- A stacker's mast stands on two upright plates between its legs. This part props such a plate against the leg beside it; each side has two.
- Measure y from the truck's centreline and z from the ground.
- Upright plate: outer face at y = 430, rising from z = 115.
- Floor plate: top at z = 115, between upright plate and leg.
- Leg: 180 mm box, inner face at y = 635, top at z = 245.
- Keep below z = 515 beside the upright plate, where a sensor bracket hangs.
- Load: 27 kN down at the upright plate, from a load carried up to 3.6 m high. Sideways lean must stay small.
- 480 a year, indoors.

Stiffness matters more than strength here. If one upright plate sinks 1 mm, a load 3.6 m up leans over by about 4 mm, as the plates stand some 835 mm apart.

I use a deep triangular plate, laser-cut from 25 mm S355 and welded along every edge that meets a neighbour. It climbs to z = 480 on the upright plate, which leaves 35 mm under the bracket. A step fits the leg's side and top, so the load enters the leg on two faces.

The rib runs 110 mm onto the leg and ends in an upright edge 30 mm high. A sharp point there would burn away in welding.

At the leg's inner face the rib is about 232 mm deep. The stress is at most 27 kN x 205 mm / (25 x 232² / 6) = 25 MPa, so the depth serves stiffness.

The model, in build123d:

```python
"""Gusset rib."""

from build123d import *

BODY_HALF = 635
LEG_Z = (65, 245)
FLOOR_Z = (90, 115)
RIB_T = 25
RIB_TOE = (745, 275)
RIB_HEAD = 480
OUTER_Y = 395
MAST_CHEEK_T = 25
TRUNNION_WELD = 10
MAST_CHEEK_Y = OUTER_Y + TRUNNION_WELD + MAST_CHEEK_T / 2
MAST_CHEEK_OUT = MAST_CHEEK_Y + MAST_CHEEK_T / 2


def outline(plane, *corners):
    """A closed outline on the plane; a corner is (u, v), or (u, v, radius) if it is rounded."""
    with BuildSketch(plane) as sketch:
        Polygon(*[corner[:2] for corner in corners], align=None)
        for corner in corners:
            if len(corner) > 2:
                fillet(sketch.vertices().sort_by_distance((*corner[:2], 0))[0], corner[2])
    return sketch.sketch


with BuildPart() as rib:
    corners = [(MAST_CHEEK_OUT, FLOOR_Z[1]), (BODY_HALF, FLOOR_Z[1]), (BODY_HALF, LEG_Z[1]), (RIB_TOE[0], LEG_Z[1]), RIB_TOE, (MAST_CHEEK_OUT, RIB_HEAD)]
    extrude(outline(Plane.YZ, *corners), RIB_T / 2, both=True)

result = rib.part
```
